Inside the handle of a wire slicer sits the nut that tightens the wire, and that nut is this part. Its datum is the face that bears on the arm, a flat 10 mm wide with a 7.2 x 4.8 mm hole. An M6 x 1 screw comes through the hole: its 7 mm neck reaches up to 1.1 mm past the face, its thread begins at 3.1 mm or less, and its tip reaches 19.6 mm. The handle's tube, 14 mm outside and 12 mm inside, is to be joined to it for good. It takes up to 90 N of pull, and a hand force of up to 10 N about 40 mm from the face. The handle is washed by hand and no water may get into the tube. 50,000 are needed each year.

Keeping water out settles the main feature: the thread is a blind hole. It is drilled 25 mm deep, 26.5 mm at the point, and tapped to 22 mm, which leaves 2.4 mm beyond the screw's tip. The plug is 28 mm long, so 1.5 mm of solid metal closes the end.

A recess 7.5 mm across and 5 mm deep gives the screw's neck room, so the bearing face can reach the arm.

Outside, a collar 14 mm across and 1 mm thick matches the tube, and its rim is where the two are welded. The body behind it is 11.7 mm across, an easy slide into the 12 mm bore, with a 0.5 mm chamfer to lead it in. It stands 0.15 mm clear all round, and the hand bends the tube by less than 0.01 mm there, so the weld alone takes the bending. That is light work: 10 N at 39 mm from the weld is 390 N·mm, about 3 MPa in the tube's 1 mm wall.

Stainless 304 welds to a tube of the same grade. The plug is turned from bar in one chucking with the bearing face outward, which keeps face, thread and collar true to each other.

The part in OpenSCAD (millimetres):

```openscad
// Handle plug. The handle's nut; its collar is welded to the tube

$fn = 96;

THREAD = 6;
PITCH = 1;
HANDLE_D = 14;
EDGE = 0.4;
WALL = 1;
PLUG_L = 28;
COLLAR = 1;
PLUG_PLAY = 0.3;
PLUG_LEAD = 0.5;
RECESS_D = 7.5;  // room for the screw's neck
RECESS_L = 5;
TAP_L = 22;  // a blind hole, so that no water gets into the tube
CORE_L = 25;
DRILL_POINT = 118;
CONE = 1 / 2 / tan(DRILL_POINT / 2);  // depth of a drill's point for each mm across
BORE = HANDLE_D - 2 * WALL;

body = (BORE - PLUG_PLAY) / 2;
core = THREAD - PITCH;

module plug() {
    rotate_extrude()
        polygon([
            [RECESS_D / 2, 0],
            [HANDLE_D / 2 - EDGE, 0],
            [HANDLE_D / 2, EDGE],
            [HANDLE_D / 2, COLLAR],
            [body, COLLAR],
            [body, PLUG_L - PLUG_LEAD],
            [body - PLUG_LEAD, PLUG_L],
            [0, PLUG_L],
            [0, CORE_L + core * CONE],
            [core / 2, CORE_L],
            [core / 2, TAP_L],
            [THREAD / 2, TAP_L],
            [THREAD / 2, RECESS_L + (RECESS_D - THREAD) * CONE],
            [RECESS_D / 2, RECESS_L],
        ]);
}

plug();
```
